This shaft carries a wet sharpening stone at 170 rpm, either way, with 1.7 Nm and up to 50 N on the stone. Take the stone's middle as datum. Two flanges with 16.1 mm holes, flattened 7.2 mm from the axis, clamp the stone, whose own bore is 16 mm; their backs are 23.55 mm either side, one held by the shaft and one by an M14 × 1 nut, 7 mm high. Bushes of 10 mm bore run from 33.8 to 49.8 mm on both sides, each with a 1.5 mm thrust washer of 9.9 mm bore inside it. On one side a pulley hub, 10 mm bore, spans 56.5 to 81.5 mm, with its M4 set screw at 62 mm; its belt pulls 61 N at 75.5 mm. Water runs along the shaft; 20,000 a year.

Constant water calls for stainless steel, and 303 turns well. The shaft is turned in two chuckings, its flats are milled, and its journals ground to 9.96 mm for 0.04 mm of play in the bushes.

The belt's pull acts 34 mm outside the near bush's middle: 61 N × 34 mm on a 10 mm section is about 21 MPa, so nothing thicker is needed there.

A 20 mm collar backs one flange. The 15.9 mm seat has a flat 7.1 mm from the axis, which keys both flanges so that reversing cannot turn the nut. A 2 mm relief lets the thread run out.

Shoulders at 32 mm on both sides stop the thrust washers and leave 0.3 mm of float at each bush. The washers grip the journals by 0.06 mm. A second flat, 10 mm long, takes the set screw.

The model, in CadQuery:

```python
"""Wheel shaft. Along z, with the stone's middle at the origin and both flats facing +y."""

import cadquery as cq

TOWER_GAP = 74
STONE_W = 38.1
STONE_X = 80
BLOTTER_T = 0.5
FLANGE_T = 3
DISH = 1
BUSH_LONG = 13
BUSH_FLANGE = 3
SLINGER_T = 1.5
JOURNAL, COLLAR, SEAT, THREAD, RELIEF, RELIEF_W = 9.96, 20, 15.9, 14, 12.6, 2  # M14 x 1
SEAT_FLAT = 7.1
PULLEY_FLAT = 4
FLAT_LONG = 10
SHAFT_CHAMFER = 0.7
CHEEK = STONE_W / 2 + BLOTTER_T + FLANGE_T + DISH  # from the stone's middle to a flange's back
BUSH_SEAT = TOWER_GAP / 2 - 0.2
SHOULDER, SEAT_END = BUSH_SEAT - BUSH_FLANGE - SLINGER_T - 0.3, CHEEK - 1.3
FACE = 12
WEB = 2
IDLER_X = -4
HUB_SCREW = 19.5
PULLEY_X = IDLER_X + WEB + FACE + 0.5
SHAFT_START, SHAFT_END = PULLEY_X - FACE - STONE_X, BUSH_SEAT + BUSH_LONG + 2

shaft = (
    cq.Workplane("XZ")
    .polyline([
        (0, SHAFT_START),
        (JOURNAL / 2 - SHAFT_CHAMFER, SHAFT_START),
        (JOURNAL / 2, SHAFT_START + SHAFT_CHAMFER),
        (JOURNAL / 2, -SHOULDER),
        (COLLAR / 2, -SHOULDER),
        (COLLAR / 2, -CHEEK),
        (SEAT / 2, -CHEEK),
        (SEAT / 2, SEAT_END),
        (RELIEF / 2, SEAT_END),
        (RELIEF / 2, SEAT_END + RELIEF_W),
        (THREAD / 2, SEAT_END + RELIEF_W),
        (THREAD / 2, SHOULDER - SHAFT_CHAMFER),
        (THREAD / 2 - SHAFT_CHAMFER, SHOULDER),
        (JOURNAL / 2, SHOULDER),
        (JOURNAL / 2, SHAFT_END - SHAFT_CHAMFER),
        (JOURNAL / 2 - SHAFT_CHAMFER, SHAFT_END),
        (0, SHAFT_END),
    ])
    .close()
    .revolve(360, (0, 0, 0), (0, 1, 0))
)
for high, middle, long in ((SEAT_FLAT, 0, 2 * CHEEK), (PULLEY_FLAT, SHAFT_START + HUB_SCREW, FLAT_LONG)):
    shaft = shaft.cut(cq.Workplane("XY").box(COLLAR, COLLAR, long).translate((0, high + COLLAR / 2, middle)))

result = shaft
```
